Three power parts on a circuit board shed about 18 W together, and this part cools them in a fan's air stream that runs along the board. A thermal cut-out is second in their row. All four flat backs stand against one plane, upright from the board, the last two over 0.3 mm insulating pads. From the rectifier's centre, the others are centred 17.5, 34 and 60 mm along; the row is 79 mm long overall. Each is held by an M3 screw 19 mm above the board, and the screws may reach 6.5 mm past the plane.

Two M3 screws come up through the board, 14 mm behind the plane, 2 and 57 mm along from the rectifier's centre. Power tracks run on the board, so contact is allowed only in a narrow strip along the line of these screws. A housing rib lies 34 mm above the board. The quantity is 10,000 a year.

Air along the board and parts in a straight row suit an extrusion: 6063, sawn to 83 mm to back the whole 79 mm row, with the fins along the stream.

The parts screw to a 5 mm spine. Behind it stand a 3 mm base and five 1.5 mm fins, 12 deep with 4 mm gaps, and the top one ends 33.5 above the board, under the rib. The gaps are placed so that the screw line at 19 mm falls in the middle of one. The M3 holes then go right through the spine and give 5 mm of thread, and a long screw runs out into air instead of bottoming.

Only a foot 6 mm wide touches the board, along the line of the two fixing screws. It lifts the rest 3 mm clear of the tracks. Foot and base together give those screws 6 mm of thread. Drilling and tapping in a jig finish it.

CAD program (CadQuery, mm):

```python
"""Heat sink. x runs along the row, with the rectifier's centre at x = 64; the parts' flat backs stand against y = -2, with the sink on the -y side; z = 0 is the board's upper face. All holes are M3."""

import cadquery as cq

SINK_X, SINK_L, SINK_FACE, SINK_W, SINK_SPINE = 52, 83, -2, 17, 5
SINK_LIFT, SINK_BASE, SINK_FOOT, SINK_FIN, SINK_GAP, SINK_FINS = 3, 3, 6, 1.5, 4, 5
SINK_H = SINK_LIFT + SINK_BASE + SINK_FINS * (SINK_GAP + SINK_FIN)
SINK_HOLES = [(SINK_X + x, SINK_FACE - SINK_W + SINK_FOOT / 2) for x in (14, SINK_L - 14)]
TAB_Z = SINK_LIFT + SINK_BASE + 2 * (SINK_GAP + SINK_FIN) + SINK_GAP / 2  # the screws of the power parts end between two fins
BRIDGE_X, CUT_OUT_X, MOSFET_X = 64, 81.5, (98, 124)


def sink_body():
    """A comb on a narrow foot, which keeps it clear of the power tracks."""
    left, step = SINK_FACE - SINK_W, SINK_GAP + SINK_FIN
    return (
        cq.Workplane("YZ", origin=(SINK_X, 0, 0))
        .moveTo(left, 0)
        .rect(SINK_FOOT, SINK_LIFT, centered=False)
        .extrude(SINK_L)
        .moveTo(left, SINK_LIFT)
        .rect(SINK_W, SINK_H - SINK_LIFT, centered=False)
        .extrude(SINK_L)
        .pushPoints([(left, SINK_LIFT + SINK_BASE + k * step) for k in range(SINK_FINS)])
        .rect(SINK_W - SINK_SPINE, SINK_GAP, centered=False)
        .cutBlind(SINK_L)
        .edges("|X")
        .fillet(0.6)
    )


foot_holes = cq.Workplane("XY").pushPoints(SINK_HOLES).circle(1.5).extrude(SINK_LIFT + SINK_BASE)
tab_holes = (
    cq.Workplane("XZ", origin=(0, SINK_FACE, 0))
    .pushPoints([(x, TAB_Z) for x in (BRIDGE_X, CUT_OUT_X, *MOSFET_X)])
    .circle(1.5)
    .extrude(SINK_SPINE + 1)
)

result = sink_body().cut(foot_holes).cut(tab_holes)
```
